At each end of a robot's push rod a roller bearing sits in an eye, and its open side has to be closed. Heights are from the eye's machined face.

- The eye's face is 61 mm across, with a 42 mm bore. One of the two eyes is cut flat 28 mm from its centre.
- The bearing's outer ring is 42 mm in diameter. Its top lies 4 mm below the face, and the ring must not wander outwards.
- A screw head, 15.2 mm across, turns in the middle and rises 2.9 mm above the face. A 26 mm washer lies under it.
- Three M4 threads, 9 mm deep, are on a 52 mm circle.
- Spatter and dust outside; side forces are small.
- Two per robot, 1,200 a year.

One turned piece of 6061-T6 closes the eye and holds the ring. Its spigot is 41.9 mm in diameter and 4 mm long, so it centres in the bore and ends exactly at the bearing's outer ring. The spigot is hollowed to 36 mm, which keeps it off the turning washer.

The hollow runs on to 4 mm above the face, 1.1 mm over the screw head, under a 3 mm roof. That makes a dome 7 mm high. Round it the flange is only 3 mm thick, and an M4 × 10 screw gets 7 mm of thread.

The dome's foot has a 21 mm radius and the flange 30.5 mm, so it overhangs the flattened eye by 2.5 mm. A button head on the 52 mm circle fits between them with about 1 mm to the dome. A small centre mark is left in the top.

The model, in build123d:

```python
"""Link cap."""

import math
from typing import NamedTuple
from build123d import *

LEAD = 0.5  # lead-in chamfer, and the break on milled edges that a hand meets
REAM_STOCK, REAM_LEAD = 0.2, 0.6  # the drill before a reamer is so much smaller, and goes so much deeper
EASY = 0.05
PITCHES = {3: 0.5, 4: 0.7, 5: 0.8, 6: 1, 8: 1.25, 10: 1.5, 12: 1.75, 16: 2}
CLEAR = {3: 3.4, 4: 4.5, 5: 5.5, 6: 6.6, 8: 9, 10: 11, 16: 18}
LINK_R = 31
LINK_Z = 20
LINK_SEAT = -14
LINK_PCD = 52
LINK_BEARING = (20, 42, 30)
WAYS = {"+Z": ((1, 0, 0), (0, 0, 1)), "-Z": ((1, 0, 0), (0, 0, -1)), "+X": ((0, 1, 0), (1, 0, 0)),
        "-X": ((0, 1, 0), (-1, 0, 0)), "+Y": ((1, 0, 0), (0, 1, 0)), "-Y": ((1, 0, 0), (0, -1, 0))}


def at(x=0, y=0, z=0, way="+Z"):
    """A place on a face that looks along way."""
    return Location(Plane((x, y, z), *WAYS[way]))


def up(z):
    return Pos(0, 0, z)


def spin(angle):
    return Rot(0, 0, angle)


def bolt_circle(place, pcd, count, start=0):
    return [place * spin(start + 360 * k / count) * Pos(pcd / 2, 0) for k in range(count)]


def tangents(circles, grow=0):
    """For each circle (x, y, r) of an anticlockwise outline: where the outline meets it, its middle, and where it leaves. r < 0 is a hollow corner."""
    circles = [(x, y, r + grow) for x, y, r in circles]
    normals = [math.atan2(b[1] - a[1], b[0] - a[0]) - math.acos((a[2] - b[2]) / math.dist(a[:2], b[:2])) for a, b in zip(circles, circles[1:] + circles[:1])]
    arcs = []
    for (x, y, r), before, after in zip(circles, normals[-1:] + normals, normals):
        turn = (after - before) % math.tau - (math.tau if r < 0 else 0)
        arcs.append([(x + r * math.cos(a), y + r * math.sin(a)) for a in (before, before + turn / 2, after)])
    return arcs


def outline(circles, grow=0, z=0):
    """The arcs and tangents round those circles, at height z."""
    arcs = [[(*p, z) for p in arc] for arc in tangents(circles, grow)]
    return Wire([e for arc, onward in zip(arcs, arcs[1:] + arcs[:1]) for e in (Edge.make_three_point_arc(*arc), Edge.make_line(arc[2], onward[0]))])


def oblong(x0, x1, y0, y1, r):
    return [(x0 + r, y0 + r, r), (x1 - r, y0 + r, r), (x1 - r, y1 - r, r), (x0 + r, y1 - r, r)]


def centred(length, width, r):
    return oblong(-length / 2, length / 2, -width / 2, width / 2, r)


def prism(circles, z0, z1, grow=0):
    return Solid.extrude(Face(outline(circles, grow, z0)), (0, 0, z1 - z0))


def revolved(points):
    """A solid round Z from (r, z) or (r, z, corner radius)."""
    face = Face(Wire.make_polygon([(p[0], 0, p[1]) for p in points]))
    for r, z, radius in (p for p in points if len(p) == 3):
        face = face.fillet_2d(radius, [min(face.vertices(), key=lambda v: math.hypot(v.X - r, v.Z - z))])
    return Solid.revolve(face, 360, Axis.Z)


def rod(r, z0, z1):
    return Solid.make_cylinder(r, z1 - z0, Plane((0, 0, z0)))


def brick(x0, x1, y0, y1, z0, z1):
    return Solid.make_box(x1 - x0, y1 - y0, z1 - z0, Plane((x0, y0, z0)))


class Cut(NamedTuple):
    """A machined feature. Its place lies on the finished face, with Z out of the metal."""
    kind: str
    place: Location
    d: float
    depth: float = 0
    inner: float = 0  # what is cast or cut open already, the spigot that stays, or the radius of a rim's corners
    over: float = 0  # metal that may stand above the place
    width: float = 0
    through: bool = False
    pitch: float = 0  # of a thread that isn't coarse
    lead: float = LEAD


def drilled(places, d, depth, over=0):
    return [Cut("hole", p, d, depth, over=over) for p in places]


def tap_drill(cut):
    """Diameter and depth of the hole under a thread."""
    pitch = cut.pitch or PITCHES[cut.d]
    return round(cut.d - pitch + 0.001, 1), cut.depth + (2 * pitch + 0.5 if cut.through else 2.5 * pitch), pitch


def removed(cuts):
    """The metal that these features take away."""
    solids = []
    for c in cuts:
        r, top, point = c.d / 2, c.over + 0.01, math.tan(math.radians(20))
        if c.kind == "face":
            tool = prism(oblong(-r, r, -c.width / 2, c.width / 2, 10), 0, c.over) if c.width else revolved(tube(c.inner, c.d, 0, c.over))
        elif c.kind == "seat":
            tool = revolved([(0, 0), (r + c.lead, 0), (r, -c.lead), (r, -c.depth), (0, -c.depth)])
        elif c.kind == "mouth":
            tool = revolved([(0, 0), (r + c.lead, 0), (r - c.lead, -2 * c.lead), (0, -2 * c.lead)])
        elif c.kind == "rim" and c.width:
            edge = centred(c.d, c.width, c.inner)
            tool = prism(edge, -c.depth, c.lead, c.depth) - Solid.make_loft([outline(edge, -c.lead - z, z) for z in (-2 * c.depth, 2 * c.lead)], ruled=True)
        elif c.kind == "rim":
            tool = revolved([(r - 2 * c.lead, c.lead), (r - c.lead + c.depth, -c.depth), (r + 2 * c.depth, c.lead)])
        elif c.kind == "groove":
            tool = revolved(tube(c.inner, c.d + 1, -c.depth, 0))
        elif c.kind == "spigot":
            tool = revolved([(c.inner / 2 - LEAD, 0), (r, 0), (r, -c.depth), (c.inner / 2, -c.depth), (c.inner / 2, -LEAD)])
        elif c.kind in ("pocket", "counterbore"):
            tool = rod(r, -c.depth, top)
        elif c.kind == "flat":
            tool = brick(-r, r, -c.width / 2, c.width / 2, 0, c.over)
        elif c.kind == "slot":
            tool = prism([(x, 0, c.width / 2) for x in (-r, r)], 0, c.over)
        elif c.kind == "thread":
            d, deep, _ = tap_drill(c)
            full = deep - 0.5 if c.through else c.depth
            tool = revolved([(0, top), (r, top), (r, -full), (d / 2, -full), (d / 2, -deep), (0, -deep - d / 2 * point)])
        elif c.kind == "reamed":
            pilot, deep = r - REAM_STOCK / 2, c.depth + REAM_LEAD
            tool = revolved([(0, top), (r, top), (r, -c.depth), (pilot, -deep), (0, -deep - pilot * point)])
        else:
            tool = revolved([(0, top), (r, top), (r, -c.depth), (0, -c.depth - r * point)])
        solids.append(c.place * tool)
    return solids


def apart(a, b):
    return any(p > q + 0.1 for p, q in (*zip(a.min, b.max), *zip(b.min, a.max)))


def machine(cuts):
    """Takes the features off the part that is being built; those that lie apart go in one pass."""
    passes = []
    for tool in removed(cuts):
        box = tool.bounding_box(optimal=False)
        free = next((p for p in passes if all(apart(box, other) for _, other in p)), None)
        passes.append([(tool, box)]) if free is None else free.append((tool, box))
    for tools in passes:
        add([tool for tool, _ in tools], mode=Mode.SUBTRACT, clean=False)


def broken(profile, size=LEAD):
    """An anticlockwise lathe profile (r, z) with a chamfer on each square outside corner."""
    points = []
    for a, b, c in zip(profile[-1:] + profile, profile, profile[1:] + profile[:1]):
        u, v = Vector(b) - Vector(a), Vector(c) - Vector(b)
        if b[0] > 0 and u.normalized().cross(v.normalized()).Z > 0.99:
            cut = min(size, 0.3 * u.length, 0.3 * v.length)
            points += [(round(p.X, 3), round(p.Y, 3)) for p in (Vector(b) - u.normalized() * cut, Vector(b) + v.normalized() * cut)]
        else:
            points.append(b)
    return points


def turned(profile, cuts=(), lead=LEAD):
    with BuildPart() as part:
        with BuildSketch(Plane.XZ):
            Polygon(*(broken(profile, lead) if lead else profile), align=None)
        revolve(axis=Axis.Z)
        machine(cuts)
    return part.part


def tube(bore, outside, z0, z1):
    return [(bore / 2, z0), (outside / 2, z0), (outside / 2, z1), (bore / 2, z1)]


LINK_TOP = LINK_SEAT + LINK_BEARING[2]
LINK_CAP_T, LINK_CAP_DOT = 7, 1.5
LINK_CAP = [(0, 4), (18, 4), (18, LINK_TOP - LINK_Z), (LINK_BEARING[1] / 2 - EASY, LINK_TOP - LINK_Z), (LINK_BEARING[1] / 2 - EASY, 0), (LINK_R - 0.5, 0),
            (LINK_R - 0.5, 3), (21, 3), (19, LINK_CAP_T), (0, LINK_CAP_T)]


def link_cap_cuts():
    return drilled(bolt_circle(at(z=3), LINK_PCD, 3), CLEAR[4], 4)


piece = turned(LINK_CAP, link_cap_cuts())
z = LINK_CAP_T
r = LINK_CAP_DOT

with BuildPart() as part:
    add(piece)
    add(up(z) * revolved([(0, -r), (r, 0), (0, 0)]), mode=Mode.SUBTRACT)

result = part.part
```
